We need the magnet body of a spring-applied holding brake, 5,000 a year. Current in its coil pulls a 49 mm steel armature across 0.2 mm against the springs; without current it must let go at once.

Take z from the bracket face it stands on; the pole face is at z 13. The bracket centres it in a 50 mm recess, 2 mm deep, with three M2.5 x 20 screws at 30, 150 and 270° and a 2.5 mm dowel at 120°, ending at z 3. The coil is 25.8 mm inside, 37.4 mm outside and 10.7 mm long; its leads leave toward the bracket at x 16.6, y 3.9.

Six springs, 3.6 mm across, stand every 60° from 0° and are 8.2 mm long with the armature off; they push 43 N when it is pulled in. Three spacers, 4.5 mm across and 6.2 mm long, hold an end plate at z 18.2, at 90, 210 and 330°, with M2.5 screws. All these lie at radius 21.8. An 11 mm sleeve turns in the middle, and from z 11.5 upward the friction disc's square hub, 16.3 mm across its rounded corners.

The body carries flux and is mostly round, so it is turned from free-cutting steel 11SMnPb30; spring pockets and holes are then milled. Zinc keeps it from rusting.

The coil's pocket is 11 mm deep and leaves a 2 mm floor. Pulling 43 N takes about 0.15 mWb; through the floor's 161 mm² at the inner pole that is 0.9 T, well below saturation.

The inner pole stands back by 0.05 mm. This small gap stays when the armature is pulled in and keeps leftover magnetism from holding it. Both poles are turned in one chucking, because the step is so small.

Spring pockets are 8 mm deep, which gives the springs their 8.2 mm over the gap. Spacer seats are 1 mm deep, so the spacers stand square and can take side load. The outside is 49.9 mm for the 50 mm recess, and the 17.2 mm bore clears the hub's corners by 0.4 mm and the sleeve by 3.1 mm.

The part in FreeCAD (millimetres):

```python
"""Brake yoke. The bracket face, z 0 in the brief, lies at z = 48 here."""

import math
import FreeCAD as App
import Part
from FreeCAD import Vector

HOUSING_Z = 48
LEAD = 0.3  # lead-in chamfer
PITCHES = {2: 0.4, 2.5: 0.45, 3: 0.5, 4: 0.7, 5: 0.8, 6: 1}
BRAKE_LEAD_AT = (16.6, 3.9)
BRAKE_LEAD_D = 3
YOKE_D, YOKE_BORE, YOKE_L, COIL_POCKET, COIL_DEPTH = 50, 17.2, 13, (25.6, 37.6), 11
POLE_RELIEF = 0.05  # the inner pole stands back, so that remanence can't hold the armature
BRAKE_R = 21.8
SPACER_SEAT = (4.6, 1)
BRAKE_HOLE_D = 2.7
PLATE_THREAD = 5
YOKE_PLAY = 0.1
SPRINGS = 6
SPRING_POCKET = (4, 8)
YOKE_END = HOUSING_Z + YOKE_L
SPRING_Z = YOKE_END - SPRING_POCKET[1]


def polar(radius, angle):
    return (radius * math.cos(math.radians(angle)), radius * math.sin(math.radians(angle)))


def lean(height, angle):
    return height * math.tan(math.radians(angle))


BRAKE_ANGLES = (30, 150, 270)
SPACER_ANGLES = (90, 210, 330)
DOWEL_ANGLES = (120, 240)
BRAKE_SCREWS, SPACERS = ([polar(BRAKE_R, a) for a in angles] for angles in (BRAKE_ANGLES, SPACER_ANGLES))
BRAKE_DOWEL = polar(BRAKE_R, DOWEL_ANGLES[0])
SPRING_PLACES = [polar(BRAKE_R, 360 / SPRINGS * k) for k in range(SPRINGS)]


def half_section(points):
    """A section for revolving: points are (diameter, z)."""
    corners = [Vector(d / 2, 0, z) for d, z in points]
    return Part.Face(Part.makePolygon(corners + corners[:1]))


def turned(section):
    """The section revolved about the z axis."""
    return section.revolve(Vector(0, 0, 0), Vector(0, 0, 1), 360)


def core_size(d):
    return d - PITCHES[d]


def drilled(d, depth):
    """A blind hole from z = 0 downward, with the drill's point."""
    return turned(half_section([(0, 0), (d, 0), (d, -depth), (0, -depth - lean(d / 2, 20))]))


def tapped(d, thread, spare=3):
    """A blind tapped hole from z = 0 downward, drilled so many pitches deeper."""
    hole = drilled(core_size(d), thread + spare * PITCHES[d])
    return hole.fuse(Part.makeCylinder(d / 2, thread, Vector(0, 0, -thread))).removeSplitter()


def bush(bore, d, start, end, edge=LEAD):
    """Outside and inside lines of a plain ring with chamfered ends."""
    return ([(d - 2 * edge, start), (d, start + edge), (d, end - edge), (d - 2 * edge, end)],
            [(bore + 2 * edge, start), (bore, start + edge), (bore, end - edge), (bore + 2 * edge, end)])


def ring_section(outside, inside):
    return half_section(outside + inside[::-1])


INNER_POLE_Z = YOKE_END - POLE_RELIEF
POLE_STEP = [(COIL_POCKET[0] + 1, INNER_POLE_Z), (COIL_POCKET[0] + 2, YOKE_END)]  # it lies within the coil's pocket
YOKE = (bush(0, YOKE_D - YOKE_PLAY, HOUSING_Z, YOKE_END)[0], bush(YOKE_BORE, YOKE_D, HOUSING_Z, INNER_POLE_Z)[1] + POLE_STEP)
SPACER_Z = YOKE_END - SPACER_SEAT[1]

yoke = turned(ring_section(*YOKE))

pocket_floor = Vector(0, 0, YOKE_END - COIL_DEPTH)
coil_pocket = Part.makeCylinder(COIL_POCKET[1] / 2, COIL_DEPTH, pocket_floor)
coil_pocket = coil_pocket.cut(Part.makeCylinder(COIL_POCKET[0] / 2, COIL_DEPTH, pocket_floor))
yoke = yoke.cut(coil_pocket)

for x, y in SPRING_PLACES:
    yoke = yoke.cut(Part.makeCylinder(SPRING_POCKET[0] / 2, SPRING_POCKET[1], Vector(x, y, SPRING_Z)))

plate_hole = tapped(2.5, PLATE_THREAD)
for x, y in SPACERS:
    seat = Vector(x, y, SPACER_Z)
    yoke = yoke.cut(Part.makeCylinder(SPACER_SEAT[0] / 2, SPACER_SEAT[1], seat))
    yoke = yoke.cut(plate_hole.translated(seat))

through = [(p, BRAKE_HOLE_D) for p in BRAKE_SCREWS + [BRAKE_DOWEL]] + [(BRAKE_LEAD_AT, BRAKE_LEAD_D)]
for (x, y), d in through:
    yoke = yoke.cut(Part.makeCylinder(d / 2, YOKE_L + 2, Vector(x, y, HOUSING_Z - 1)))

result = yoke.removeSplitter()
Part.show(result)
```
